In a 5/2 air valve for 1.5 to 8 bar, this piece slides 5 mm in a 12 mm bore and decides which port gets air. From the body's middle, five ring-shaped galleries, each 4.4 mm wide, lie at -20, -12, 0, 12 and 20 mm: exhaust, outlet, supply, outlet, exhaust. At rest supply must feed the outlet at +12; shifted 5 mm toward minus, it must feed the one at -12, and the other outlet must vent. A pilot piston with a 5 mm socket, 3 mm deep, pushes on the plus end, its back face at 35 mm at rest. A spring 6 mm across, seated at -36 mm and 18 mm long at rest, returns it, helped by supply air that has to reach the closed chamber at the minus end. The yearly need is 3,000.

Return air has to get from the middle gallery to the far end, and the shortest way is through the part itself. A 3 mm hole runs in from the tail to a cross hole that stays in the supply space at both ends of the stroke. The same end is opened to 6.4 mm for 8 mm to hold the spring.

It is turned from 6061 bar. Four lands of 11.8 mm carry six seals; between them the neck is 9 mm, which leaves 49 mm² for the air. The two middle lands have a pair of seals each, 3.2 mm apart, so that at either end of the stroke one lies between the galleries to be parted.

The grooves are 8 mm at the floor and 1.5 mm wide, and pinch 1.6 mm seals so that air can't lift them. The thinnest wall is 0.8 mm, between the tail's groove and the spring well. A 5.1 mm nose presses into the piston.

CAD program (FreeCAD, mm):

```python
"""Spool."""

from math import radians, tan

import FreeCAD as App
import Part
from FreeCAD import Vector

PORT_X = 12
SOL_HALF = 30
SPOOL_D, SPOOL_NECK, SPOOL_GROOVE_D, SPOOL_STROKE, END_LANDS = 12, 9, 8, 5, (-26.5, 26)
SPOOL_GROOVE_W = 1.5
SPOOL_RINGS = [x + SPOOL_STROKE / 2 for end, port in zip(END_LANDS, (-PORT_X, PORT_X)) for x in (end, port - 1.6, port + 1.6)]
SPOOL_TAIL, SPRING_WELL, SPRING_WELL_D = SPOOL_STROKE / 2 + END_LANDS[0] - 2, 8, 6.4
SPOOL_DUCT_D, SPOOL_DUCT_POINT = 3, 140  # supply air through the spool returns it
SPOOL_HOLE_D = 2.5
SPIGOT_D = 5
PILOT_PISTON_X = SOL_HALF + SPOOL_STROKE

SPOOL_LANDS = [(x + SPOOL_STROKE / 2 - w / 2, x + SPOOL_STROKE / 2 + w / 2) for x, w in ((END_LANDS[0], 4), (-PORT_X, 7), (PORT_X, 7), (END_LANDS[1], 4))]
SPOOL_NOSE = PILOT_PISTON_X + 2.5

ALONG_X = App.Rotation(Vector(0, 1, 0), 90)


def post(d, length, x):
    """A round boss or pocket along the spool, starting at x."""
    cylinder = Part.makeCylinder(d / 2, length)
    cylinder.Placement = App.Placement(Vector(x, 0, 0), ALONG_X)
    return cylinder


def groove(d, start, width, outside):
    return post(outside + 1, width, start).cut(post(d, width, start))


part = post(SPOOL_NECK, PILOT_PISTON_X - SPOOL_TAIL, SPOOL_TAIL)
part = part.fuse(post(SPIGOT_D + 0.1, SPOOL_NOSE - PILOT_PISTON_X, PILOT_PISTON_X))
for start, end in SPOOL_LANDS:
    part = part.fuse(post(SPOOL_D - 0.2, end - start, start))
part = part.removeSplitter()
for x in SPOOL_RINGS:
    part = part.cut(groove(SPOOL_GROOVE_D, x - SPOOL_GROOVE_W / 2, SPOOL_GROOVE_W, SPOOL_D))
part = part.cut(post(SPRING_WELL_D, SPRING_WELL, SPOOL_TAIL))

# Axial duct with its drill point
duct_start = SPOOL_TAIL - 0.5
duct = post(SPOOL_DUCT_D, SPOOL_STROKE - duct_start, duct_start)
point = Part.makeCone(SPOOL_DUCT_D / 2, 0, SPOOL_DUCT_D / 2 / tan(radians(SPOOL_DUCT_POINT / 2)))
point.Placement = App.Placement(Vector(SPOOL_STROKE, 0, 0), ALONG_X)
part = part.cut(duct.fuse(point))

# Cross hole from the neck down into the duct
cross_hole = Part.makeCylinder(SPOOL_HOLE_D / 2, SPOOL_NECK / 2 + 0.5, Vector(SPOOL_STROKE / 2, 0, 0))
part = part.cut(cross_hole)

result = part.removeSplitter()
Part.show(result)
```
